- Covers the live top of a 12 kV breaker pole against dust. It is no guard against touch: the breaker is IP00, with bare terminals, and its closed cubicle keeps people off. Fitters remove the cap by hand to reach a bolt beneath, only with the pole isolated and earthed.
- Datum: pole axis, at the lower end of the housing's thread.
- The housing's neck has an outside thread 126 × 2 mm, from z = 0 to 18 mm, and ends in a flat rim there, 120.6 mm across inside, its outer edge rounded to 1.5 mm.
- Inside stands a warm metal dome at 12 kV: 100 mm across, from z = 20 to 58 mm, its upper edge rounded to 15 mm.
- Room: 130 mm above the datum; the next pole's axis is 210 mm away.
- No load but the hand's torque.
- Indoors, in dusty factories; 3,600 a year.

The cap has to insulate, keep dust off a live dome and come off without tools. It doesn't make a live pole safe to touch. I mould it in flame-retardant polycarbonate, with walls of about 3 to 4 mm so that it cools evenly.

The inside follows the dome. The ceiling is at 61 mm, 3 mm above it, and the side wall stands about 5 mm off. A sloping shoulder follows the dome's rounded edge. The cap is 64 mm high. It has no openings, so dust stays outside.

The 126 × 2 mm thread is 18 mm deep and ends at an inner shoulder. This lands on the flat rim of the neck and stops the cap at a set height. The mould's core unscrews to free the thread.

For the hand, the rim is about 134 mm across and has 48 flutes, each about 1 mm deep. The flutes lean slightly, as the outer walls do, so that the cap leaves the mould.

The part in FreeCAD (millimetres):

```python
"""Cap."""

import math

import FreeCAD as App
import Part
from FreeCAD import Vector

CAP_H = 64
CAP_WALL = 3
CAP_THREAD = 126
RIM_R, RIM_H, CAP_R, CAP_BEVEL, KNURLS, KNURL_H, KNURL_R = 66, 21, 58, (9, 16), 48, 1, 5
NECK_H = RIM_H - CAP_WALL
AXIS = Vector(0, 0, 1)


def profile(*corners):
    """Half the section of a round piece, as (r, z) or (r, z, radius); the first corner is sharp."""
    points = [Vector(corner[0], 0, corner[1]) for corner in corners]
    edges = []
    last = points[0]
    for i in range(1, len(corners)):
        point, radius = points[i], corners[i][2:]
        if not radius:
            edges.append(Part.LineSegment(last, point).toShape())
            last = point
            continue
        back = (points[i - 1] - point).normalize()
        ahead = (points[(i + 1) % len(points)] - point).normalize()
        half = back.getAngle(ahead) / 2
        setback = radius[0] / math.tan(half)
        start, end = point + back * setback, point + ahead * setback
        middle = point + (back + ahead).normalize() * (radius[0] / math.sin(half) - radius[0])
        edges.append(Part.LineSegment(last, start).toShape())
        edges.append(Part.Arc(start, middle, end).toShape())
        last = end
    edges.append(Part.LineSegment(last, points[0]).toShape())
    return Part.Face(Part.Wire(edges))


crown, (inward, down), rim = CAP_R - 0.8, CAP_BEVEL, RIM_R + KNURL_H
cap = profile((CAP_THREAD / 2, 0), (rim + 0.3, 0), (rim, RIM_H, 2), (CAP_R, RIM_H, 2), (crown, CAP_H - down, 15), (crown - inward, CAP_H, 10),
              (0, CAP_H), (0, CAP_H - CAP_WALL), (crown - inward - 1.8, CAP_H - CAP_WALL, 10 - CAP_WALL), (crown - CAP_WALL, CAP_H - down - 0.8, 15 - CAP_WALL),
              (CAP_R - CAP_WALL, NECK_H, 2 + CAP_WALL), (CAP_THREAD / 2, NECK_H, CAP_WALL / 2)).revolve(Vector(0, 0, 0), AXIS, 360)

knurl = Part.makeCone(KNURL_R - 0.2, KNURL_R + 0.2, RIM_H + 1, Vector(RIM_R + KNURL_R, 0, 0))
cap = cap.cut([knurl.rotated(Vector(0, 0, 0), AXIS, i * 360 / KNURLS) for i in range(KNURLS)])

# half a step round, so that a ridge lies on +x
result = cap.rotated(Vector(0, 0, 0), AXIS, 180 / KNURLS)
Part.show(result)
```
